- Carries a small shaft at 4,000 to 4,600 rpm in two places of a robot's wrist: 1,200 a year.
- Datum: the seat round the bore, z = 0, outward positive.
- Both seats: aluminium, 34 bore, four M3 threads on a 41 circle.
- Shaft unit: two 608 bearings (8 × 22 × 7) with 3.5 between them, then a 12 mm collar 9 long. It goes in from outside, ready assembled.
- Place A, forearm: the 34 bore is 15 deep, and runs on into a reducer's output, which the part must also centre. A belt wheel begins at z 9; its 70 N pull acts at z 15.5. A 12 × 24 × 5 seal keeps grease in. Twelve M3 cap screws on a 54 circle go in after the part, and their 5.5 heads must pass its flange: 48.5 across is free.
- Place B, hand: no seal. Room is 50 across to z 7.5, then 37 across to z 10.5. A gear lies 21.5 below the datum.

One piece serves both places, so the hand's copy has an empty seal seat. It is turned and drilled from 6061, which grows with the aluminium round it.

The 33.97 barrel is 19.5 long: 15 in the forearm and 4.5 in the reducer's output, which centres both, yet it clears the hand's gear. At its inner end a 2 mm lip bored 19 stops the bearings. A 22 bore takes them, and a circlip groove of 23 at z 0 to 1.1 holds the outer one, so the finished shaft unit drops in from outside.

The belt pulls 19 mm beyond the outer bearing's middle, and the bearings' middles are 10.5 apart. The outer one carries 70 × 29.5 / 10.5 = 197 N, little for a 608.

The flange is 48 × 4, so the forearm's twelve screw heads pass it with 0.25 to spare. Screw heads on it end at z 7, within the hand's room. A 30 neck with the 24 seal seat ends at z 8, 1 mm short of the belt wheel.

The model, in FreeCAD:

```python
"""Bearing cartridge."""

import math
import FreeCAD as App
import Part
from FreeCAD import Vector

LEAD_IN = 0.5
SLIP = 0.03  # off a shaft's diameter
CLEAR = {3: 3.4}
SHAFT_BEARING_OD, SHAFT_BEARING_WIDTH = 22, 7
SHAFT_SEAL_OD, SHAFT_SEAL_WIDTH = 24, 5
BORE_CLIP_GROOVE, BORE_CLIP_SLOT = 23, 1.1  # DIN 472 22 x 1
CARTRIDGE_D, CARTRIDGE_DEEP, CARTRIDGE_FLANGE, CARTRIDGE_RING = 34, 19.5, (48, 4), (41, 4, 3)
SHOULDER_LIP, LIP_BORE = 2, 19
SLEEVE = 3.5  # between the inner rings of a shaft's two bearings
SEAL_NECK = 30
CIRCLIP_ROOM = 3


def turning_profile():
    """The half section, with every outside corner chamfered."""
    c = LEAD_IN
    start = -CARTRIDGE_DEEP
    lip = start + SHOULDER_LIP
    top = lip + 2 * SHAFT_BEARING_WIDTH + SLEEVE
    seat = top + CIRCLIP_ROOM
    end = seat + SHAFT_SEAL_WIDTH
    body = (CARTRIDGE_D - SLIP) / 2
    flange, flange_top = CARTRIDGE_FLANGE[0] / 2, CARTRIDGE_FLANGE[1]
    neck = SEAL_NECK / 2
    seal = SHAFT_SEAL_OD / 2
    bore = SHAFT_BEARING_OD / 2
    groove = BORE_CLIP_GROOVE / 2
    lip_bore = LIP_BORE / 2
    return [
        (body - c, start), (body, start + c), (body, 0),
        (flange - c, 0), (flange, c), (flange, flange_top - c), (flange - c, flange_top),
        (neck, flange_top), (neck, end - c), (neck - c, end),
        (seal + c, end), (seal, end - c), (seal, seat),
        (bore + c, seat), (bore, seat - c),
        (bore, top + BORE_CLIP_SLOT), (groove, top + BORE_CLIP_SLOT), (groove, top), (bore, top),
        (bore, lip), (lip_bore + c, lip), (lip_bore, lip - c),
        (lip_bore, start + c), (lip_bore + c, start),
    ]


def make_bearing_cartridge():
    """Lip, bore and DIN 472 groove for two 608 bearings, and a neck with the seal's seat."""
    points = [Vector(r, 0, z) for r, z in turning_profile()]
    section = Part.Face(Part.makePolygon(points + points[:1]))
    body = section.revolve(Vector(0, 0, 0), Vector(0, 0, 1), 360)

    # screws, half a pitch off the x axis
    ring_d, count, screw = CARTRIDGE_RING
    flange_top = CARTRIDGE_FLANGE[1]
    screws = []
    for k in range(count):
        angle = math.radians((k + 0.5) * 360 / count)
        at = Vector(ring_d / 2 * math.cos(angle), ring_d / 2 * math.sin(angle), flange_top)
        screws.append(Part.makeCylinder(CLEAR[screw] / 2, flange_top + 0.5, at, Vector(0, 0, -1)))
    return body.cut(screws)


result = make_bearing_cartridge()
Part.show(result)
```
